The lid closes a potted power module and supports its cable connections.

Datum: module centre, z = 0 at the housing's rim (69 × 19.6 mm, wall 1.5 mm).
- Upright copper strips, 10 × 0.91 mm, at x = -31.5, 0.5 and 20.5 mm. The lid passes over them; they are then folded over M5 nuts.
- Nuts: 8 mm across flats, 5.1 mm high, tops at z = 6.9 mm, at x = -25.5, -5.5 and 14.5 mm. Screw tips reach z = -2.1 mm and must stay sealed off. Torque: 3 N m.
- Wet epoxy from z = -1 down to -6.5 mm has to hold the lid.
- Control tabs at x = 29.5 mm, y = ±3.15 and ±7.05 mm, bare from z = 0. Their boots are 5.2 × 2.8 mm.
- Tab carrier, from x = 25 mm: level with the rim, with a groove 1.9 × 1.65 mm at y = 0.
- Surface path between strips: 10 mm minimum. Flame class V-0. 50,000 a year.

Each nut gets a hexagonal pocket 8.2 mm across, which stops it turning. The lid's top is at z = 6.5 mm, so the nut stands 0.4 mm proud and the screw clamps strip to nut without squeezing plastic. Below the pocket a blind bore takes the screw's tip. The bosses round them reach z = -4.3 mm, so 3.3 mm sits in the epoxy and passes the torque on. Two rails also dip into it.

Slots of 1.4 × 12 mm take the strips, with funnels underneath to guide them in. Two cross grooves, 2.5 mm wide and 2 mm deep, bring the surface path between strips to about 11 mm.

At the tab end the top steps down, and each 5.6 × 7.2 mm well takes two boots side by side. A rib stands between the wells, and a tongue below enters the carrier's groove.

It is moulded in PBT-GF30 V0, hollow under a 1.7 mm deck to keep the walls even.

The part in build123d (millimetres):

```python
"""Lid. Here z = 0 is the module's underside, so the housing's rim is at z = 22."""

from functools import cache
from math import radians, tan
from build123d import *

DRAFT = 0.5
SLOPE = tan(radians(DRAFT))
PLAY = 0.15  # a side, between moulded pieces
CASE_L, CASE_W, WALL = 93, 20, 1.5
BOX_L, SKIRT_Z, SEAM_Z = 69, 1.3, 22
SEAM_W = CASE_W - 2 * SLOPE * (SEAM_Z - SKIRT_Z)
CORNER_R = 0.3
ROOM_L = BOX_L - 2 * WALL
END_GAP = 0.3
TOP_Z, STEP_X, STEP_Z = 28.5, 24.7, 25.5
GROOVE_X, GROOVE_W, GROOVE_DEPTH = (-16.3, 3.7), 2.5, 2
RIB_W, RIB_NOSE = 1.6, 2.3
SLOT_W, SLOT_L = 1.4, 12
WELL_X, WELL_Y, WELL_L, WELL_W, KEY_DEPTH = 29.5, 5.1, 5.6, 7.2, 1
DECK_T, GROOVE_WALL, SPIGOT_T, SPIGOT_H, TONGUE_H, LEAD_IN = 1.7, 1.1, 0.9, 2.8, 1.5, 0.8
BOSS_AF, BOSS_Z, BORE_D, BORE_Z = 10.4, 17.7, 5.8, 19  # closed nut pockets
TERMINAL_PITCH = 20
TERMINAL_X = [-25.5 + k * TERMINAL_PITCH for k in range(3)]
LEG_X = 6
STRAP_LIFT = 0.4
HEX_AF = 8
NUT_H, NUT_PLAY = 5.1, 0.1  # ISO 4033
HOLDER_X = (25, ROOM_L / 2 - PLAY)


def corners(xs, ys):
    """Outline of the rectangle between two x and two y."""
    return [(xs[0], ys[0]), (xs[1], ys[0]), (xs[1], ys[1]), (xs[0], ys[1])]


def lid_room():
    """The hollow under the deck, lower where the grooves cross it."""
    start, end, half = -BOX_L / 2 + WALL, STEP_X - DECK_T, SEAM_W / 2 - WALL - PLAY - SPIGOT_T
    with BuildPart() as room:
        with BuildSketch(Plane.XY.offset(SEAM_Z)) as plan:
            Polygon(*corners((start, end), (-half, half)), align=None)
            fillet(plan.vertices(), WALL / 2)
        extrude(amount=TOP_Z - DECK_T - SEAM_Z, taper=DRAFT)
        for place in TERMINALS:  # funnels that lead the upright terminals into their slots
            with BuildSketch(Plane(place * Pos(LEG_X, 0, TOP_Z - DECK_T) * Rot(X=90))):
                Polygon((BOSS_AF / 2 - LEG_X, 0), (SLOT_W / 2 + LEAD_IN - PLAY, 0), (SLOT_W / 2, LEAD_IN), (-SLOT_W / 2, LEAD_IN), align=None)
            extrude(amount=SLOT_L / 2, both=True)
        with BuildSketch(Plane.XZ) as ribs:
            with Locations(*[(x, TOP_Z - DECK_T - GROOVE_DEPTH) for x in GROOVE_X]):
                Trapezoid(GROOVE_W + 2 * GROOVE_WALL, DECK_T + GROOVE_DEPTH, 90 + DRAFT, align=(Align.CENTER, Align.MIN))
            chamfer(ribs.vertices().group_by(Axis.Y)[0], LEAD_IN)
        extrude(amount=CASE_W, both=True, mode=Mode.SUBTRACT)
    return room.part


def lid_bosses():
    with BuildPart() as bosses:
        with BuildSketch(Plane.XY.offset(TOP_Z - DECK_T)):
            with Locations(*TERMINALS):
                RegularPolygon(BOSS_AF / 2, 6, major_radius=False, rotation=30)
        extrude(amount=BOSS_Z - TOP_Z + DECK_T, taper=DRAFT)
        chamfer(bosses.edges().group_by(Axis.Z)[0], LEAD_IN)
    return bosses.part


@cache
def make_lid():
    """Set into the wet epoxy, which holds its rails and the bosses of the nuts."""
    with BuildPart() as lid:
        with BuildSketch(Plane.XY.offset(SEAM_Z)):
            RectangleRounded(BOX_L, SEAM_W, CORNER_R)
        extrude(amount=TOP_Z - SEAM_Z, taper=DRAFT)
        add(lid_room(), mode=Mode.SUBTRACT)
        with BuildSketch(Plane.XY.offset(SEAM_Z)):  # spigot rails between end wall and tab holder
            half = SEAM_W / 2 - WALL - PLAY
            Polygon(*corners((-BOX_L / 2 + WALL + PLAY, HOLDER_X[0] - END_GAP), (half - SPIGOT_T, half)), align=None)
            mirror(about=Plane.XZ)
        extrude(amount=-SPIGOT_H)
        with BuildSketch(Plane.XY.offset(SEAM_Z)):  # tongue in the holder's groove: 8 of creepage between the two inner tabs
            Polygon(*corners(HOLDER_X, (-RIB_W / 2, RIB_W / 2)), align=None)
        extrude(amount=-TONGUE_H, taper=DRAFT)
        add(lid_bosses())
        top = Plane.XY.offset(TOP_Z)
        with BuildSketch(top):  # nut pockets
            with Locations(*TERMINALS):
                RegularPolygon(HEX_AF / 2 + NUT_PLAY, 6, major_radius=False, rotation=30)
        extrude(amount=STRAP_LIFT - NUT_H, taper=DRAFT, mode=Mode.SUBTRACT)
        with BuildSketch(top):  # blind bores for the screws' tips
            with Locations(*TERMINALS):
                Circle(BORE_D / 2)
        extrude(amount=BORE_Z - TOP_Z, taper=DRAFT, mode=Mode.SUBTRACT)
        with BuildSketch(top):  # slots for the terminals
            with Locations(*TERMINALS), Locations((LEG_X, 0)):
                Rectangle(SLOT_W, SLOT_L)
        extrude(amount=-DECK_T, mode=Mode.SUBTRACT)
        with BuildSketch(top):  # creepage grooves
            with Locations(*[(x, 0) for x in GROOVE_X]):
                Rectangle(GROOVE_W, CASE_W)
        extrude(amount=-GROOVE_DEPTH, taper=DRAFT, mode=Mode.SUBTRACT)
        with BuildSketch(top) as step:  # step on both sides of the rib
            Polygon(*corners((STEP_X, CASE_L / 2), (RIB_W / 2, CASE_W)), align=None)
            fillet(step.vertices(), CORNER_R)
            mirror(about=Plane.XZ)
        extrude(amount=TOP_Z - STEP_Z, dir=(0, 0, -1), mode=Mode.SUBTRACT)
        with BuildSketch(Plane.XZ):  # nose of the rib
            Polygon((BOX_L / 2 - RIB_NOSE, TOP_Z), (BOX_L / 2, TOP_Z - RIB_NOSE), (BOX_L / 2, TOP_Z), align=None)
        extrude(amount=RIB_W, both=True, mode=Mode.SUBTRACT)
        with BuildSketch(Plane.XY.offset(STEP_Z)):  # tab wells, each with a vee that keys a twin plug
            with Locations((WELL_X, -WELL_Y), (WELL_X, WELL_Y)):
                Rectangle(WELL_L, WELL_W)
                with Locations((-WELL_L / 2, 0)):
                    RegularPolygon(KEY_DEPTH, 4)
        extrude(amount=SEAM_Z - STEP_Z, taper=DRAFT, mode=Mode.SUBTRACT)
    return lid.part


TERMINALS = [Pos(x) * Rot(Z=turn) for x, turn in zip(TERMINAL_X, (180, 0, 0))]

result = make_lid()
```
